- Two of these insulate the rim of an oven's base, one on each side. The base is at 45 °C and the casing may be near 15 °C.
- Angles count from one side screw, heights from the base's underside.
- Base: 65 mm across, with a rim 12 mm high.
- Spacers: 6 mm across, at 0 and 180°, 4 mm up. They join base and casing and must stay clear.
- Temperature probe: its leads leave a 2.5 mm hole in the rim at 13°, 4 mm up, and then turn upward.
- Casing: 73 mm inside, with bosses at the spacers, 9 mm wide, that come in to 71 mm. It closes radially after this part is on.
- Nothing bears on it.
- With two in each gauge, 8,000 a year.

Spacers and probe interrupt the rim, so a closed ring would need holes and would have to be threaded over the leads. Two plain strips avoid both. They are cut flat from foam with a steel-rule die, bent round the base and taped on.

- **Thickness:** 3 mm, which brings them to 71 mm across, 1 mm short of the casing's wall. One end of each strip, at 174 and 354°, reaches under a boss and clears its flat face by 0.2 mm.
- **Height:** 12 mm, the whole rim.
- **Length:** 158°, or about 94 mm along the middle of the foam. Set from 16 to 174° and from 196 to 354°, one shape serves both sides. One gap then holds a spacer and the probe's leads, and the other a spacer alone. Spacers and probe hole are about 0.4 mm clear of the foam.

With foam of 0.04 W/mK and 1 mm of air of 0.026 W/mK outside it, each strip loses about 0.00113 m² × 30 / (0.003 / 0.04 + 0.001 / 0.026) = 0.30 W.

The part in CadQuery (millimetres):

```python
"""Foam band, drawn bent. Two cover the oven base's rim between the spacers.

Its middle lies on +x and at z = 0, which is 6 mm above the base's underside.
In place, the two are turned to 95 and 275 degrees from the side screw.
"""

import cadquery as cq

BASE_D = 65
BASE_T = 8
LIP_H = 4
BAND_T = 3
BAND_ANGLE = 158
radius = BASE_D / 2
thickness = BAND_T
height = BASE_T + LIP_H
angle = BAND_ANGLE

result = (
    cq.Workplane("XZ")
    .moveTo(radius + thickness / 2, 0)
    .rect(thickness, height)
    .revolve(angle, (0, 0, 0), (0, 1, 0))
    .rotate((0, 0, 0), (0, 0, 1), -angle / 2)
)
```
